- Lower half of a portable car charger's control box. It carries a 230 V board, anchors two cables and hangs on a 5 mm steel hook.
- Datum: centre of the underside; x along the box, z up. Room: 270 x 100 mm.
- Lid: meets it at z = 36. Six M3 screws from below enter its inserts, flush with the joint, at x = 0 and ±92, y = ±34. The lid's gasket, 2.5 mm high, sits in a groove 3.8 deep, 1.2 to 3.4 mm inside a 208 x 90 outline.
- Board: 172 x 68 mm, with a notch 12 mm wide and 6 mm deep in each long edge at x = 0 to clear the screw towers; underside at z = 8.2, 2.9 mm tapping screws at (±80, ±27) and (4, 0).
- Cables: 11 mm, along x at z = 22. Their grommets need 15 mm holes in 3.3 mm end walls, outer faces at x = ±104.2. Clamps at x = ±94.5, with their undersides at z = 19, use 3.5 mm tapping screws 24 mm apart.
- Loads: under a car tyre the lid presses 10 N/mm along y = ±35.5; each cable pulls 150 N.
- Rain, -25 to +50 °C; 20,000 a year.

The part combines a sealed tray, a cable anchor and a column for a car's wheel. One PC-ABS V0 moulding does this at 20,000 a year, and it insulates.

- **Wheel:** inner walls stand under the lid's load lines. Draft thins them from 1.7 mm at the floor to 1.0 mm at the top, where 10 N/mm gives 10 MPa. Ribs every 18 mm tie them to the 2.8 mm outer walls against buckling.
- **Seal:** a tongue 1.8 mm high enters the lid's groove and leaves the gasket 2.0 mm, a 20% squeeze. The screw towers stand inside that seal, so each has a 1.15 mm deep seat for a 1.5 mm O-ring.
- **Cables:** under each clamp a rib, 2.4 mm thick at its foot and hollowed to the cable, bites into the jacket between two screw bosses.
- **Hook:** the end flange has a slot 6.7 mm wide, 6.6 at the outside after draft, with a 12 mm high bar beyond it.

Two slides form the cable holes.

The model, in FreeCAD:

```python
"""Base."""

from math import acos, degrees, radians, tan

import FreeCAD as App
import Part
from FreeCAD import Vector

DRAFT, PIN_DRAFT = 1, 0.6
O_SEAT = 1.15
BOX_L = 240
BOX_W = 90
SPLIT = 36
END, WALL, FLOOR, CHEEK, SLANT, CORNER = 104, 2.8, 3.5, 3.2, 8, 6
SLOT_X, SLOT_L, SLOT_W, KEYHOLE, HANGER_H = 111.5, 54, 7, 10, 12
TONGUE_IN = 1.5
TONGUE_H = 1.8
TOWER_X, TOWER_Y, TOWER_D, TOWER_TOP = 92, 34, 10, 4.4
TOWERS = [(x, y) for x in (-TOWER_X, 0, TOWER_X) for y in (-TOWER_Y, TOWER_Y)]
LINER_Y, RIB, RIB_TOP, RIB_PITCH = 35.5, 1.7, 33, 18
CABLE_Z = 22
ENTRY_D = 15
SADDLE_X = 94.5
SADDLE_PITCH = 24
SADDLE_W = 8
SADDLE_BORE = 10
SADDLE_DROP = 3
SADDLE_BITE = 0.5
POWER_Z = 8.2
POWER_HOLES = [(-80, -27), (-80, 27), (80, -27), (80, 27), (4, 0)]
X_DIR, Z_DIR = Vector(1, 0, 0), Vector(0, 0, 1)


def post(d, root, tip, at=((0, 0),), turns=None):
    """Round posts or cored holes along z, d across at the tip and wider at the root.

    The turns place the seams of posts inside the walls that join them.
    """
    height = abs(tip - root)
    radii = (d / 2 + height * tan(radians(PIN_DRAFT)), d / 2)
    if tip < root:
        radii = radii[::-1]
    posts = []
    for (x, y), turn in zip(at, turns or [0] * len(at)):
        foot = Vector(x, y, min(root, tip))
        posts.append(Part.makeCone(*radii, height, foot).rotated(foot, Z_DIR, turn))
    return posts


def pilot(screw_d, mouth, floor, at=((0, 0),)):
    """Cored holes for tapping screws."""
    return post(0.82 * screw_d - 2 * abs(floor - mouth) * tan(radians(PIN_DRAFT)), mouth, floor, at)


def loop(arcs, z):
    """Closed wire of arcs (radius, x, y, start, end), joined by straight lines."""
    curves = [Part.makeCircle(r, Vector(x, y, z), Z_DIR, start, end) for r, x, y, start, end in arcs]
    edges = []
    for curve, following in zip(curves, curves[1:] + curves[:1]):
        edges += [curve, Part.makeLine(curve.Vertexes[-1].Point, following.Vertexes[0].Point)]
    return Part.Wire(edges)


def oblong(length, width, radius, z):
    x, y = length / 2 - radius, width / 2 - radius
    return loop([(radius, x, y, 0, 90), (radius, -x, y, 90, 180),
                 (radius, -x, -y, 180, 270), (radius, x, -y, 270, 360)], z)


def pad(length, width, radius, root, tip, at=((0, 0),), draft=DRAFT):
    """Pads or pockets along z that have the outline at their root and narrow toward their tip."""
    inset = abs(tip - root) * tan(radians(draft))
    if radius:
        solid = Part.makeLoft([
            oblong(length, width, radius, root),
            oblong(length - 2 * inset, width - 2 * inset, radius - inset, tip),
        ], True, True)
    else:
        x, y = length / 2, width / 2
        (low, a), (high, b) = sorted([(root, 0), (tip, inset)])
        # a wedge narrows along y, so it is stood up
        solid = Part.makeWedge(a - x, low, a - y, b - y, b - x,
                               x - a, high, y - a, y - b, x - b).rotated(Vector(), X_DIR, 90)
    return [solid.translated(Vector(px, py, 0)) for px, py in at]


def seam(inset):
    return 2 * (END - inset), BOX_W - 2 * inset, CORNER - inset


def slot(inset, z):
    """Hanger slot along y with a round keyhole in its middle."""
    r, key = SLOT_W / 2 - inset, KEYHOLE / 2 - inset
    reach = (SLOT_L - SLOT_W) / 2
    half = degrees(acos(r / key))
    return loop([(key, SLOT_X, 0, -half, half), (r, SLOT_X, reach, 0, 180),
                 (key, SLOT_X, 0, 180 - half, 180 + half), (r, SLOT_X, -reach, 180, 360)], z)


def cradle(depth):
    """Seat and two bosses under a saddle; the cable runs along x through the origin."""
    bosses = [(0, -SADDLE_PITCH / 2), (0, SADDLE_PITCH / 2)]
    seat = pad(2.4, SADDLE_PITCH, 0, -depth, -SADDLE_DROP, draft=PIN_DRAFT)[0]
    seat = seat.fuse(post(7.4, -depth, -SADDLE_DROP, bosses, [90, -90])).removeSplitter()
    seat = seat.cut(pilot(3.5, -SADDLE_DROP, -depth, bosses))
    # the rib bites into the jacket
    return seat.cut(Part.makeCylinder(SADDLE_BORE / 2, SADDLE_W, Vector(-SADDLE_W / 2, 0, SADDLE_BITE), X_DIR))


def base_blank():
    blank = pad(BOX_L, BOX_W, 0, SPLIT, 0)[0]
    blank = blank.makeFillet(2, [e for e in blank.Edges if e.CenterOfMass.z < 0.01 and e.Length > BOX_W])
    slant = Part.Face(Part.makePolygon([
        Vector(-BOX_L / 2, -BOX_W, 0),
        Vector(SLANT - BOX_L / 2, -BOX_W, 0),
        Vector(-BOX_L / 2, -BOX_W, SPLIT - 1),
        Vector(-BOX_L / 2, -BOX_W, 0),
    ]))
    return blank.cut(slant.extrude(Vector(0, 2 * BOX_W, 0)))


ribs = [((k - 4.5) * RIB_PITCH, side * (LINER_Y + 3.7)) for k in range(10) for side in (-1, 1)]
base = base_blank()
base = base.fuse(pad(*seam(TONGUE_IN), SPLIT, SPLIT + TONGUE_H)).removeSplitter()
base = base.cut(pad(*seam(WALL), SPLIT + TONGUE_H, FLOOR))
base = base.makeFillet(1.2, [e for e in base.Edges if abs(e.CenterOfMass.z - FLOOR) < 0.01])

# The open rooms beyond the end walls.
base = base.cut(pad(40, BOX_W - 2 * CHEEK, 2, SPLIT, -1, [(-END - 20, 0)]))
base = base.cut(pad(40, BOX_W - 2 * CHEEK, 2, SPLIT, HANGER_H, [(END + 20, 0)]))
base = base.cut(pad(11, BOX_W - 2 * CHEEK - 1, 2, HANGER_H, WALL, [(END + 6, 0)]))
base = base.cut(Part.makeLoft([slot(0, HANGER_H), slot(HANGER_H * tan(radians(DRAFT)), 0)], True, True))

# doubled walls, on which the lid bears
liners = pad(2 * TOWER_X, RIB, 0, FLOOR, SPLIT, [(0, -LINER_Y), (0, LINER_Y)], PIN_DRAFT)
base = base.fuse(liners).removeSplitter()
base = base.fuse(pad(RIB, 7.4, 0, FLOOR, RIB_TOP, ribs, PIN_DRAFT)).removeSplitter()
base = base.fuse(post(TOWER_D, FLOOR, SPLIT, TOWERS, [-17, 17, -17, 17, 197, 163])).removeSplitter()
base = base.cut(post(6.2, 0, SPLIT - TOWER_TOP, TOWERS))
base = base.cut(post(8.6, SPLIT, SPLIT - O_SEAT, TOWERS))  # O-ring grooves round lands that bear on the inserts
base = base.fuse(post(5, SPLIT - O_SEAT, SPLIT, TOWERS)).removeSplitter()
base = base.cut([Part.makeCylinder(3.2 / 2, SPLIT, Vector(x, y, 0)) for x, y in TOWERS])
base = base.fuse(post(6.4, FLOOR, POWER_Z, POWER_HOLES)).removeSplitter()
base = base.cut(pilot(2.9, POWER_Z, 1.2, POWER_HOLES))

seat = cradle(CABLE_Z - FLOOR)
base = base.fuse([seat.translated(Vector(x, 0, CABLE_Z)) for x in (-SADDLE_X, SADDLE_X)]).removeSplitter()
base = base.cut([
    Part.makeCylinder(ENTRY_D / 2, 3 * WALL, Vector(x - 1.5 * WALL, 0, CABLE_Z), X_DIR) for x in (-END, END)
])

result = base
Part.show(result)
```
